A small indoor robot carries its arm on a plate that slopes at 45° between two side plates, whose inner faces are 137 mm apart. Measured down the slope from where it meets the front deck's top face, and below the plate's outer face, each side plate has 3.4 mm holes at 15 and 27 mm, 9.8 mm deep; the arm's foot, 56 mm wide and 25 mm along the slope, is centred 33 mm right of the middle and 27.5 mm down, with 3.2 mm holes 7 mm to either side of its centre. The arm's drive can stall at 1.66 N m about an axis across the robot, air should pass through the plate, and 2,000 are made a year.

The stalled arm tries to peel its foot off the plate. Both screws lie on one line across the robot, so the foot pries about the plate's lower edge, some 10.5 mm from them: 1.66 / 0.0105 = 158 N, or 79 N per screw.

I use stainless 304, laser cut, with a tab bent at each end. At 2 mm thick I estimate 110 MPa round the screws, to be tested. At 1.5 mm it would be about 196 MPa, near yield.

Three rows of slots let air through. The lowest row lies on the line of the arm's screws and would cut into their holes, so the two lower rows stop just under the foot's edge. That leaves nearly 14 mm of solid plate before the first screw. A stub of the lowest row, 6.4 mm long, lies between the two screws. The two 3.2 mm holes fit the screws closely and locate the foot.

The tabs are 14.5 mm deep. Their bends end 4 mm down, clear of the nuts at 9.8 mm.

CAD program (FreeCAD, mm):

```python
"""Nose plate. y runs down the slope."""

import math

import FreeCAD as App
import Part
from FreeCAD import Vector

SHEET = 1.5
HULL_HALF = 70
INNER_HALF = HULL_HALF - SHEET
M3_CLEAR = 3.4
SLOT_W = 3.4
TAB_SCREW, TAB_DEPTH = 7.5, 12  # below the face of a cross plate
NOSE_SPAN, NOSE_SCREWS, NOSE_ROWS = (7, 36), (15, 27), (13.5, 20.5, 27.5)
NOSE_T = 2  # it carries the arm: 110 MPa round the screws when the shoulder stalls
NOSE_TAB_SCREW, NOSE_TAB_DEPTH = 9.8, 14.5  # two thicknesses clear of its wider bend
GRILLE_HALVES, GRILLE_STUB = (40, 43, 40), 3  # to the end centres of a grille's slots, and between those of the stub under the arm
HORN_CIRCLE = 14
BRACKET_T = 2
U_WIDTH = 56
ARM_X, ARM_ON_NOSE = -33, NOSE_ROWS[2]
PIVOT_HOLE = 3.2


def polar(r, angle, about=(0, 0)):
    return about[0] + r * math.cos(math.radians(angle)), about[1] + r * math.sin(math.radians(angle))


def outline(*corners):
    """A face through corners (x, y) or (x, y, radius)."""
    points = [Vector(c[0], c[1], 0) for c in corners]
    bends = []
    for i, corner in enumerate(corners):
        p = points[i]
        if len(corner) == 2:
            bends.append((p,))
            continue
        radius = corner[2]
        back = (points[i - 1] - p).normalize()
        ahead = (points[(i + 1) % len(points)] - p).normalize()
        inward = (back + ahead).normalize()
        half_angle = back.getAngle(ahead) / 2
        reach = radius / math.tan(half_angle)
        middle = p + inward * (radius / math.sin(half_angle) - radius)
        bends.append((p + back * reach, middle, p + ahead * reach))
    edges = []
    for this, following in zip(bends, bends[1:] + bends[:1]):
        if len(this) == 3:
            edges.append(Part.Arc(*this).toShape())
        edges.append(Part.LineSegment(this[-1], following[0]).toShape())
    return Part.Face(Part.Wire(edges))


def slots(ends, width=SLOT_W):
    """Slots between pairs of end centres."""
    faces = []
    for a, b in ends:
        a, b = Vector(a[0], a[1], 0), Vector(b[0], b[1], 0)
        along = (b - a).normalize() * (width / 2)
        side = Vector(-along.y, along.x, 0)
        faces.append(Part.Face(Part.Wire([
            Part.LineSegment(a - side, b - side).toShape(),
            Part.Arc(b - side, b + along, b + side).toShape(),
            Part.LineSegment(b + side, a + side).toShape(),
            Part.Arc(a + side, a - along, a - side).toShape(),
        ])))
    return faces


def circles(places, d):
    return [Part.Face(Part.Wire(Part.makeCircle(d / 2, Vector(x, y, 0)))) for x, y in places]


def cross(d, about=(0, 0)):
    """The four places of a servo horn's bolt circle."""
    return [polar(d / 2, angle, about) for angle in (0, 90, 180, 270)]


def bend(start, along, out, length, t, r):
    """A right-angle bend. It leaves the outer face of the sheet at start, heading out, and turns toward out x along."""
    turn = out.cross(along)
    centre = start + turn * (r + t)

    def at(radius, angle):
        x, y = polar(radius, angle)
        return centre + out * x - turn * y

    profile = Part.Wire([
        Part.Arc(at(r + t, 0), at(r + t, 45), at(r + t, 90)).toShape(),
        Part.LineSegment(at(r + t, 90), at(r, 90)).toShape(),
        Part.Arc(at(r, 90), at(r, 45), at(r, 0)).toShape(),
        Part.LineSegment(at(r, 0), at(r + t, 0)).toShape(),
    ])
    return Part.Face(profile).extrude(along * length)


def cross_plate(face, span, screws, t=SHEET, screw_depth=TAB_SCREW, depth=TAB_DEPTH):
    """A plate between the side plates: its face at z = 0, and a tab bent down at each end."""
    plate = face.extrude(Vector(0, 0, -t))
    corner = bend(Vector(INNER_HALF - 2 * t, span[1], 0), Vector(0, -1, 0), Vector(1, 0, 0), span[1] - span[0], t, t)
    flat = outline((span[0], -2 * t), (span[0], -depth, 2), (span[1], -depth, 2), (span[1], -2 * t))
    flat = flat.cut(circles([(y, -screw_depth) for y in screws], M3_CLEAR)).extrude(Vector(0, 0, -t))
    # x, y and z of the profile become y, z and x
    flat.Placement = App.Placement(Vector(INNER_HALF, 0, 0), App.Rotation(Vector(1, 1, 1), 120))
    tab = corner.fuse(flat)
    return plate.multiFuse([tab, tab.mirror(Vector(0, 0, 0), Vector(1, 0, 0))]).removeSplitter()


def grille(rows, ends=GRILLE_HALVES):
    return slots([((-half, y), (end, y)) for y, half, end in zip(rows, GRILLE_HALVES, ends)])


BEND_REACH = 2 * BRACKET_T  # inside radius and thickness

(top, bottom), half = NOSE_SPAN, INNER_HALF - 2 * NOSE_T
arm, covered = (-ARM_X, ARM_ON_NOSE), -ARM_X - U_WIDTH / 2 + BEND_REACH
face = outline((-half, top), (-43, top, 2), (-39, 3, 2), (39, 3, 2), (43, top, 2), (half, top), (half, bottom), (46, bottom, 10), (0, 43, 10), (-46, bottom, 10), (-half, bottom))
openings = grille(NOSE_ROWS, (GRILLE_HALVES[0], covered, covered))  # the two lower slots end under the arm's bracket
openings += slots([[polar(GRILLE_STUB / 2, angle, arm) for angle in (180, 0)]])
openings += circles(cross(HORN_CIRCLE, arm)[::2], PIVOT_HOLE)  # they locate the bracket
openings += circles([(side * 53.5, NOSE_ROWS[1]) for side in (1, -1)], 9)
face = face.cut(openings)

result = cross_plate(face, (top + 3, bottom - 4), NOSE_SCREWS, NOSE_T, NOSE_TAB_SCREW, NOSE_TAB_DEPTH)
Part.show(result)
```
